Grease must stay in, and welding dust out, where a gear turns inside a fixed guard on a positioner joint. This part turns with the gear, clamped between it and a hub by 16 M12 screws on a 350 circle; the gap there is 2 mm. Measured from the joint's axis, the gear's centring spigot is 325.9 in diameter and its teeth reach 430. The guard's felt ring runs from 468 to 484 in diameter and presses on the part's face. In one of the three joints the part runs instead inside an opening of 490. A position flag 24 × 12 × 5 must be carried at radius 224, on the gear's side. The yearly need is 36.

The joint leaves 2 mm, so this is a flat ring of 2 mm DC01 sheet, laser-cut. Its outer diameter of 484 covers the whole felt and still leaves 3 mm all round in the 490 opening, so one size serves every joint.

The 327 bore clears the spigot by about half a millimetre. The spigot does the centring between gear and hub, and the sheet must not interfere with it. Sixteen 13.5 mm holes let the M12 screws through.

The flag is welded to the flat face outside the tooth tips. I black the steel rather than paint it: paint in the clamped area would settle under the screws and lose their preload.

The model, in build123d:

```python
"""Shield."""

import math
from types import SimpleNamespace
from build123d import *

CLEAR = {5: 5.5, 6: 6.6, 8: 9, 10: 11, 12: 13.5}


def ring(circle, count, start=0, centre=(0, 0)):
    """Places on a pitch circle."""
    turns = [math.radians(start + 360 * k / count) for k in range(count)]
    return [(centre[0] + circle / 2 * math.cos(a), centre[1] + circle / 2 * math.sin(a)) for a in turns]


BIG_BEARING = SimpleNamespace(bore=210, od=380, wide=40, track=297.3, roller=16, holes=16, inner=240, outer=350, screw=12, hole=14, head=20, sink=13)
GEAR_SPIGOT = 326
SHIELD_T = 2
SHIELD_D = 484


def outer_screws(bearing):
    return ring(bearing.outer, bearing.holes)


with BuildPart() as shield:
    with BuildSketch():
        Circle(SHIELD_D / 2)
        Circle(GEAR_SPIGOT / 2 + 0.5, mode=Mode.SUBTRACT)
        with Locations(*outer_screws(BIG_BEARING)):
            Circle(CLEAR[BIG_BEARING.screw] / 2, mode=Mode.SUBTRACT)
    extrude(amount=SHIELD_T)

result = shield.part
```
